We need the right side plate of a chip conveyor's coolant-tight trough. Its outer face is at x 115 from the centre; y runs from the tail, z from the underside.

- Floor: underside at z 0 to y 305, 30° up to z 240, level to the discharge at y 1062. Its bends have radii of 125 and 83 underneath. The tail plate's corner has radius 50. The end plate stands at y 1220, from z 240 up.
- Top: z 135 to y 260, 32° up to z 420, then level. Covers take M5 screws at x 103: 209, 349 and 489 up the slope, and at y 756, 902, 1048 and 1194.
- Inlet: a 2 mm rim slopes 40° inwards and down from the open top edge. A gusset closes it toward the cover, which begins 182 up the slope. The gusset's top edge runs from x 110.7, 129 up the slope, to x 80, 180 up.
- Tail stub: 10 mm pilot at y 53, z 51.2.
- Head shaft: 20 mm, at y 1130.3 ± 15, z 298.1.
- Inside, chain rails and hold-downs leave z 40 to 67 free from y 110 to 305, and z 102 to 133 up to y 260.

Coolant, 40 l/min, leaves here for a tank beside y 0 to 320, even if chips clog its way. The trough is held up to y 270; allow half of 65 kg at its far end. Yearly need: 300.

This plate is a beam, a tank side and a strainer at once. It is 3 mm S235, laser-cut, with the top edges of incline and head folded inwards. The folds reach 35 mm in, so the covers' weld nuts sit in the plate itself, and they stiffen its edge. The nuts' 7 mm holes end 2.5 mm from the bend, where 3 mm sheet wants about 6, so folding would pull them out of round if they were cut to size first. I have them laser-cut at 4 mm and drilled to 7 mm after folding. At 4 mm they still end 4 mm from the bend and may stretch a little, but the drill takes off 1.5 mm all round and leaves them round.

Coolant leaves through 27 upright slots of 3 × 24, between the rails. With the level at z 80, 27 mm above their middle, they pass 0.6 × 1890 mm² × 0.73 m/s = 50 l/min. Thirteen slots of 10 × 22 sit higher. If the fine ones blind, these pass 0.6 × 2580 mm² × 0.64 m/s = 60 l/min with the level at the top edge.

The weakest section cuts both rows and keeps about 5800 mm³. Half of 65 kg, 950 mm out, gives 320 × 950/5800 = 52 N/mm², well within S235.

The shaft's slot is 57 × 27, which leaves 3.5 mm round the shaft over its whole travel. A 10.2 hole locates the tail stub.

CAD program (FreeCAD, mm):

```python
"""Right wall."""

from math import cos, pi, radians, sin, tan

import FreeCAD as App
import Part
from FreeCAD import Vector

CUT_PLAY = 0.2
WIDTH, LENGTH = 230, 1220
WALL, SHEET = 3, 2  # mild steel is bent to an inside radius of one thickness
HALF = WIDTH / 2
INSIDE = HALF - WALL
TAIL_TOP, HEAD_TOP, HEAD_FLOOR = 135, 420, 240
TOP_BEND_Y, TOP_ANGLE = 260, 32
FLOOR_BEND_Y, FLOOR_ANGLE = 305, 30
TOP_KNEE_Y = TOP_BEND_Y + (HEAD_TOP - TAIL_TOP) / tan(radians(TOP_ANGLE))
SLOPE = (HEAD_TOP - TAIL_TOP) / sin(radians(TOP_ANGLE))
INCLINE = App.Placement(Vector(0, TOP_BEND_Y, TAIL_TOP), App.Rotation(Vector(1, 0, 0), TOP_ANGLE))  # its Y runs up the top edge
LEDGE, LEDGE_START = 35, 132
RELIEF = WALL  # bend reliefs where the ledges begin and where they meet at the knee
TAIL_CORNER, FLOOR_BEND_R, FLOOR_KNEE_R = 50, 125, 83  # of the underside
OVERFLOW_AT, OVERFLOW_SLOT, OVERFLOW_PITCH, OVERFLOW_SLOTS = (209, 53), (24, 3), 7, 27  # they pass 50 l/min at a level of 80
SPILL_AT, SPILL_SLOT, SPILL_PITCH, SPILL_SLOTS = (150, 114), (22, 10), 16, 13  # under the rim: 60 l/min with the overflow blinded
RIM_ANGLE = 40
RIM_X = INSIDE - SHEET * sin(radians(RIM_ANGLE))
COVER_FOOT = 182
COVER_SCREW_X, COVER_THREAD = 103, 5
NUT_PILOT = {5: 7, 10: 12.5}
INCLINE_SCREWS = [209 + 140 * k for k in range(3)]
HEAD_SCREWS = [756 + 146 * k for k in range(4)]
PITCH = 25.4
ROLLER = 15.88
HEAD_TEETH = 10
TAIL_TEETH = 8
HEAD_R = PITCH / 2 / sin(pi / HEAD_TEETH)
TAIL_R = PITCH / 2 / sin(pi / TAIL_TEETH)
RAIL = 6
RIDE = ROLLER / 2 + 0.1
LOW_RUN = WALL + RAIL + RIDE
TAIL_LIFT = 1  # above the low run: the blades swing out as they round the tail
TAIL_Y, TAIL_Z = 53, LOW_RUN + TAIL_LIFT + TAIL_R
HEAD_Y = 1130.3  # where new chains are taut
HEAD_Z = HEAD_FLOOR + LOW_RUN + HEAD_R
STUB_PILOT = 10
TAKE_UP = 15  # each way
SHAFT_SLOT = 27


def step(point, heading, length):
    return (point[0] + length * cos(radians(heading)), point[1] + length * sin(radians(heading)))


def mitre(angle):
    """How far a corner of that angle shifts along its legs for each millimetre of offset."""
    return tan(radians(angle / 2))


def gooseneck(bend_y, low, angle, high, start, end):
    """A level, rising and level line, from the tail to the head."""
    return [(start, low), (bend_y, low), (bend_y + (high - low) / tan(radians(angle)), high), (end, high)]


def on_slope(run, drop):
    return step(step((TOP_BEND_Y, TAIL_TOP), TOP_ANGLE, run), TOP_ANGLE - 90, drop)


def on_wall(point):
    return Vector(INSIDE, *point)


def relief_arc(ends, turn):
    """The rounded bottom of a bend relief, which turns by that angle from end to end."""
    a, b = [on_wall(p) for p in ends]
    chord = b - a
    middle = (a + b) * 0.5 + Vector(0, chord.z, -chord.y) * (mitre(turn / 2) / 2)
    return Part.Arc(a, middle, b).toShape()


def slot_cutter(at, length, width, angle=0):
    """A slot of that overall length, through the side wall."""
    r = width / 2
    half = length / 2 - r
    a, b = Vector(0, -half, -r), Vector(0, half, -r)
    c, d = Vector(0, half, r), Vector(0, -half, r)
    outline = Part.Wire([
        Part.LineSegment(a, b).toShape(),
        Part.Arc(b, Vector(0, half + r, 0), c).toShape(),
        Part.LineSegment(c, d).toShape(),
        Part.Arc(d, Vector(0, -half - r, 0), a).toShape(),
    ])
    cutter = Part.Face(outline).extrude(Vector(3 * WALL, 0, 0))
    cutter.rotate(Vector(0, 0, 0), Vector(1, 0, 0), angle)
    cutter.translate(Vector(INSIDE - WALL, *at))
    return cutter


fold = 2 * WALL


def ledge(start, end, screws):
    """The wall's top edge, folded inward for a cover, with the holes of its weld nuts."""
    bend_x = HALF - fold
    diagonal = sin(radians(45))
    outer = Part.Arc(
        Vector(HALF, start, -fold),
        Vector(bend_x + fold * diagonal, start, -fold + fold * diagonal),
        Vector(bend_x, start, 0),
    ).toShape()
    flat = Part.makePolygon([
        Vector(bend_x, start, 0),
        Vector(HALF - LEDGE, start, 0),
        Vector(HALF - LEDGE, start, -WALL),
        Vector(bend_x, start, -WALL),
    ])
    inner = Part.Arc(
        Vector(bend_x, start, -WALL),
        Vector(bend_x + WALL * diagonal, start, -fold + WALL * diagonal),
        Vector(INSIDE, start, -fold),
    ).toShape()
    foot = Part.LineSegment(Vector(INSIDE, start, -fold), Vector(HALF, start, -fold)).toShape()
    section = Part.Face(Part.Wire([outer, *flat.Edges, inner, foot]))
    # laser-cut at 4, and drilled to this size after folding
    holes = [Part.makeCylinder(NUT_PILOT[COVER_THREAD] / 2, 3 * WALL, Vector(COVER_SCREW_X, y, -2 * WALL)) for y in screws]
    return section.extrude(Vector(0, end - start, 0)).cut(holes)


GUSSET_TOP = [(RIM_X, LEDGE_START - RELIEF), (HALF - LEDGE, COVER_FOOT - SHEET)]

knee_gap = fold * mitre(TOP_ANGLE) + RELIEF / 2
foot_relief = on_slope(LEDGE_START - RELIEF, fold), on_slope(LEDGE_START, fold)
knee_relief = on_slope(SLOPE - knee_gap, fold), (TOP_KNEE_Y + knee_gap, HEAD_TOP - fold)

gusset_corners = [Vector(x, y, -2 * WALL) for x, y in [*GUSSET_TOP, (HALF - LEDGE, LEDGE_START - RELIEF)]]
gusset = Part.Face(Part.makePolygon(gusset_corners + gusset_corners[:1])).extrude(Vector(0, 0, 3 * WALL))
incline_ledge = ledge(LEDGE_START, SLOPE - knee_gap, INCLINE_SCREWS).cut(gusset)
head_ledge = ledge(TOP_KNEE_Y + knee_gap, LENGTH, HEAD_SCREWS)

underside = gooseneck(FLOOR_BEND_Y, 0, FLOOR_ANGLE, HEAD_FLOOR, 0, LENGTH)
outline = Part.makePolygon([on_wall(p) for p in [
    knee_relief[1],
    (LENGTH, HEAD_TOP - fold),
    *reversed(underside),
    (0, TAIL_TOP),
    (TOP_BEND_Y, TAIL_TOP),
    on_slope(LEDGE_START - RELIEF, 0),
    foot_relief[0],
]])
profile = Part.Wire([
    *outline.Edges,
    relief_arc(foot_relief, 180),
    Part.LineSegment(on_wall(foot_relief[1]), on_wall(knee_relief[0])).toShape(),
    relief_arc(knee_relief, 180 - TOP_ANGLE),
])
wall = Part.Face(profile).extrude(Vector(WALL, 0, 0))
for corner, radius in zip(underside, [TAIL_CORNER, FLOOR_BEND_R, FLOOR_KNEE_R]):
    middle = Vector(INSIDE + WALL / 2, *corner)
    wall = wall.makeFillet(radius, [e for e in wall.Edges if e.CenterOfMass.distanceToPoint(middle) < 0.01])

wall = wall.cut([
    slot_cutter((HEAD_Y, HEAD_Z), 2 * TAKE_UP + SHAFT_SLOT, SHAFT_SLOT),
    # locates the tail stub; welded shut and dressed flush
    Part.makeCylinder((STUB_PILOT + CUT_PLAY) / 2, 3 * WALL, Vector(INSIDE - WALL, TAIL_Y, TAIL_Z), Vector(1, 0, 0)),
])
part = wall.fuse([
    incline_ledge.transformed(INCLINE.toMatrix()),
    head_ledge.translated(Vector(0, 0, HEAD_TOP)),
]).removeSplitter()

# coolant overflow and spillway
slots = []
for at, slot, pitch, count in ((OVERFLOW_AT, OVERFLOW_SLOT, OVERFLOW_PITCH, OVERFLOW_SLOTS), (SPILL_AT, SPILL_SLOT, SPILL_PITCH, SPILL_SLOTS)):
    for k in range(count):
        slots.append(slot_cutter((at[0] + (k - (count - 1) / 2) * pitch, at[1]), *slot, angle=90))

result = part.cut(slots)
Part.show(result)
```
